- The flexible toothed cup of a 100:1 strain wave gear, 10,000 a year. z = 0 is its seat on the output flange, +z toward the motor.
- Flange: 20 bore in line with the cup's, both on one 19.99 spigot; eight M6 on 30; four 3 mm dowels on 26, midway between screws. The screws' friction holds at least 150 N m.
- A clamp ring presses inside the base, flat out to 40 diameter.
- Wave bearing: 61.3 across, 9 wide, centred at z = 28.3; it bends the rim 0.25 out and in, twice a turn at 3,500 rpm.
- Fixed ring: 202 teeth, module 0.3, shift 5.633, tips 63.5, roots 64.4, from z = 21 to 34; 65 neck below.
- Torque: 67 N m rated, 157 at starts, 284 in a crash. Greased.

The rim must bend millions of times while the base stays stiff. I use forged 42CrMo4, hardened and tempered to 38 HRC as a thick blank, as a 0.3 mm wall would warp in the quench. It is then bored and ground while the wall is thick, thinned and, last, hobbed.

The barrel is 0.3 mm thick; 284 N m shears it at 284,000 / (2π × 30.8² × 0.3) = 159 MPa. The diaphragm sees most, 241 MPa at 50 mm diameter, and thickens from there to 0.7 mm at the 40 mm boss. The boss is 3 mm thick. Its dowel holes fit without play, as the dowels take the 134 N m that friction leaves.

There are 200 teeth over 12 mm, cut with a stock module 0.3 hob at a shift of 5.8. Tips at 63.75 mesh 0.375 deep at the long axis and clear by 0.125 at the short. The bent cup is a cone, so the flanks taper 0.2 degrees toward the mouth and the tips drop toward both ends. Fatigue life is to be tested.

CAD program (CadQuery, mm):

```python
"""Flexspline. The thin cup, round as it is made; in the gear the wave bearing holds its rim oval. z = 0 is the boss's outer face."""

from math import acos, atan2, cos, degrees, hypot, pi, radians, sin, tan
import cadquery as cq

CUP_TEETH = 200  # for ratio 100
MODULE, PRESSURE_ANGLE, HOB_TIP_R = 0.3, 20, 0.06
CUP_SHIFT = 5.8  # brings the teeth out to the 63.5 mm working circle, where their flanks lean 27 degrees
CUP_ROOT_D = MODULE * (CUP_TEETH + 2 * CUP_SHIFT - 2.5)
CUP_TIP_D = 63.75
END_RELIEF = 0.2  # degrees; from the balls to the mouth both flanks fall away evenly by what the flare adds
INNER_TIP_TAPER, MOUTH_TIP_TAPER = 0.2, 0.05  # on the diameter, from the balls to each end of the teeth
CUP_AT = 15
CAM_FACE_AT = 46.5
EDGE = 0.3
OUTPUT_BORE = 20
CUP_L, CUP_BORE, CUP_WALL, CUP_CORNER_R = 34, 61.3, 0.3, 2
BOSS_D, BOSS_T = 40, 3
DIAPHRAGM_ROOT_T, DIAPHRAGM_THIN_D = 0.7, 50  # the diaphragm thickens toward the boss
TOOTH_BAND, TOOTH_RUNOUT = 12, 4
CUP_PCD = 30
CUP_SCREWS = 8
CUP_HOLE_D = 6.6
DOWEL_PCD = 26
DOWELS = 4
DOWEL_D = 3
DOWEL_ANGLE = 180 / CUP_SCREWS
INNER_RACE_W = 6.35
BALLS_AT = CAM_FACE_AT - INNER_RACE_W / 2
CUP_BALLS = BALLS_AT - CUP_AT  # the plane of the balls in the cup


def polar(radius, angle):
    return radius * cos(radians(angle)), radius * sin(radians(angle))


def bolt_circle(diameter, count, start=0):
    return [polar(diameter / 2, start + 360 * k / count) for k in range(count)]


CUP_XY = bolt_circle(CUP_PCD, CUP_SCREWS)
DOWEL_XY = bolt_circle(DOWEL_PCD, DOWELS, DOWEL_ANGLE)


def half_section(corners):
    """The half section of a round piece. A corner is (diameter, z), followed by "C" or "R" and a size if it is chamfered or rounded."""
    points = [cq.Vector(d / 2, z) for d, z, *_ in corners]
    path, rounds = [], []
    for k, (_, _, *edge) in enumerate(corners):
        kind, size = edge or ("", 0)
        if kind == "C":
            path += [points[k] + (points[n % len(points)] - points[k]).normalized() * size for n in (k - 1, k + 1)]
        else:
            path.append(points[k])
        if kind == "R":
            rounds.append((points[k].toTuple(), size))
    section = cq.Sketch().polygon(path + path[:1])
    for point, radius in rounds:
        section = section.reset().vertices(cq.selectors.NearestToPointSelector(point)).fillet(radius)
    return section.reset()


def half_tooth(teeth, shift, radius):
    """Half the angle that an involute tooth, or a space between internal teeth, spans at this radius."""
    rack = radians(PRESSURE_ANGLE)
    here = acos(MODULE * teeth / 2 * cos(rack) / radius)
    return degrees((pi / 2 + 2 * shift * tan(rack)) / teeth + (tan(rack) - rack) - (tan(here) - here))


def root_fillet(slope):
    """Radius, and angle off the middle of the space, of the point that the hob's round tip cuts where it has this slope."""
    rack, slope, rolling = radians(PRESSURE_ANGLE), radians(slope), MODULE * CUP_TEETH / 2
    height = CUP_ROOT_D / 2 - rolling + HOB_TIP_R * (1 - cos(slope))
    across = MODULE * (pi / 4 - 1.25 * tan(rack)) + HOB_TIP_R * (sin(slope) - tan(pi / 4 - rack / 2))
    along = height * tan(slope)
    return hypot(along, rolling + height), degrees((along + across) / rolling - atan2(along, rolling + height))


def cup_space(z):
    """The section of the cup's first tooth space at height z: root fillet and involute as the hob leaves them."""
    top = CUP_TIP_D / 2 + 0.02
    flank = [root_fillet(slope) for slope in (0, 25, 45, 60, 90 - PRESSURE_ANGLE)] + [(top, 180 / CUP_TEETH - half_tooth(CUP_TEETH, CUP_SHIFT, top))]
    wider = degrees(max(z - CUP_BALLS, 0) * tan(radians(END_RELIEF)) / (MODULE * CUP_TEETH / 2))
    left, right = ([polar(radius, side * (angle + wider)) for radius, angle in flank] for side in (1, -1))
    return (
        cq.Workplane("XY", origin=(0, 0, z))
        .spline(left)
        .lineTo(*right[-1])
        .spline(right[-2::-1], includeCurrent=True)
        .close()
        .val()
    )


CUP_D = CUP_BORE + 2 * CUP_WALL
CUP_SECTION = [
    (OUTPUT_BORE, 0, "C", EDGE),
    (BOSS_D, 0, "C", EDGE),
    (BOSS_D, BOSS_T - DIAPHRAGM_ROOT_T, "R", 1),
    (DIAPHRAGM_THIN_D, BOSS_T - CUP_WALL),
    (CUP_D, BOSS_T - CUP_WALL, "R", CUP_CORNER_R),
    (CUP_D, CUP_L - TOOTH_BAND - TOOTH_RUNOUT),
    (CUP_TIP_D - INNER_TIP_TAPER, CUP_L - TOOTH_BAND),
    (CUP_TIP_D, CUP_BALLS),
    (CUP_TIP_D - MOUTH_TIP_TAPER, CUP_L, "C", EDGE),
    (CUP_BORE, CUP_L, "C", EDGE),
    (CUP_BORE, BOSS_T, "R", CUP_CORNER_R - CUP_WALL),
    (OUTPUT_BORE, BOSS_T, "C", EDGE),
]

space = cq.Solid.makeLoft([cup_space(z) for z in (CUP_L - TOOTH_BAND - TOOTH_RUNOUT, CUP_BALLS, CUP_L + 1)], True)
spaces = cq.Workplane("XY").polarArray(0, 180 / CUP_TEETH, 360, CUP_TEETH).eachpoint(lambda loc: space.moved(loc))

cup = (
    cq.Workplane("XZ")
    .placeSketch(half_section(CUP_SECTION))
    .revolve(360, (0, 0, 0), (0, 1, 0))
    .copyWorkplane(cq.Workplane("XY", origin=(0, 0, BOSS_T)))
    .pushPoints(CUP_XY)
    .hole(CUP_HOLE_D, BOSS_T)
    .pushPoints(DOWEL_XY)
    .hole(DOWEL_D, BOSS_T)
    .cut(spaces)
)

result = cup
```
